The right end of a rover's driven tail wheel needs a journal that turns with the wheel and runs in an outer bearing. It also has to keep the wheel's disc on its drive shaft.

Datum is the disc's outer face, with distances outward. The disc is plastic and has a lobed hole with a 27 mm tip circle. The shaft fills that hole and ends 0.5 mm below the datum. It has a central recess, 10 mm across and 3 mm deep, and an M6 thread beyond it.

The bearing is 12 x 24 x 6 mm and sits from 9 to 15 mm. Its housing begins at 9 mm, so everything that turns outside the bearing's inner ring must end before that.

Allow for 200 N across the axis at the bearing, shock included. Sand gets everywhere. One is needed a year.

The bearing must run true to the drive shaft, and that settles the form: a pilot, a flange and a journal, turned from 6061-T6 bar.

A 9.95 mm pilot, 3 mm long, enters the shaft's recess and centres the stub. The 30 mm flange covers the disc's lobed hole and presses on the plastic round it. Because the shaft ends 0.5 mm short, the flange clamps the disc and not the shaft.

A 15 mm shoulder runs from the flange to 9 mm and locates the bearing's inner ring. The seat beyond it is 12.01 mm, a light press fit, since this ring turns under a load that stands still.

One M6 screw through a 6.6 mm bore holds it all. At the flange, 200 N act on a 9 mm lever and bend the 15 mm section to about 6 MPa.

CAD program (CadQuery, mm):

```python
"""Rear stub."""

import cadquery as cq

CLEAR = {3: 3.4, 4: 4.5, 5: 5.5, 6: 6.6}  # clearance holes, ISO 273
LEAD_IN = 0.5
SEAT_FIT = 0.01  # k6, under a bearing's inner ring
WHEEL_T = 15
WASHER_D, WASHER_T, WASHER_PILOT, PILOT_D = 30, 3, 3, 10
TAIL_X = 124
END_HOUSING_W = 32
DISC_X = 84
NECK_D = 24
STUB_BEARING = (12, NECK_D, 6)


def stepped(start, steps, edge=LEAD_IN):
    """Radius and height along a stepped shaft. A step is (diameter, end); the corners that stand out are chamfered."""
    points = []
    for k, (d, end) in enumerate(steps):
        r = d / 2
        before, after = (not 0 <= j < len(steps) or d - steps[j][0] > 2 * edge for j in (k - 1, k + 1))
        points += [(r - edge, start), (r, start + edge)] if before else [(r, start)]
        points += [(r, end - edge), (r - edge, end)] if after else [(r, end)]
        start = end
    return points


def half_section(outside, inside):
    """The sketch that is revolved about z."""
    return cq.Workplane("XZ").polyline([*outside, *reversed(inside)]).close()


DISC_OUT = DISC_X + WHEEL_T
END_IN = TAIL_X - END_HOUSING_W / 2
STUB_END = END_IN - DISC_OUT + STUB_BEARING[2]
STUB_OUTSIDE = stepped(-WASHER_PILOT, [(PILOT_D - 0.05, 0), (WASHER_D, WASHER_T), (15, STUB_END - STUB_BEARING[2]), (STUB_BEARING[0] + SEAT_FIT, STUB_END)], 0.3)
STUB_INSIDE = [(CLEAR[6] / 2, -WASHER_PILOT), (CLEAR[6] / 2, STUB_END)]


def make_rear_stub():
    return half_section(STUB_OUTSIDE, STUB_INSIDE).revolve(360, (0, 0, 0), (0, 1, 0))


result = make_rear_stub()
```
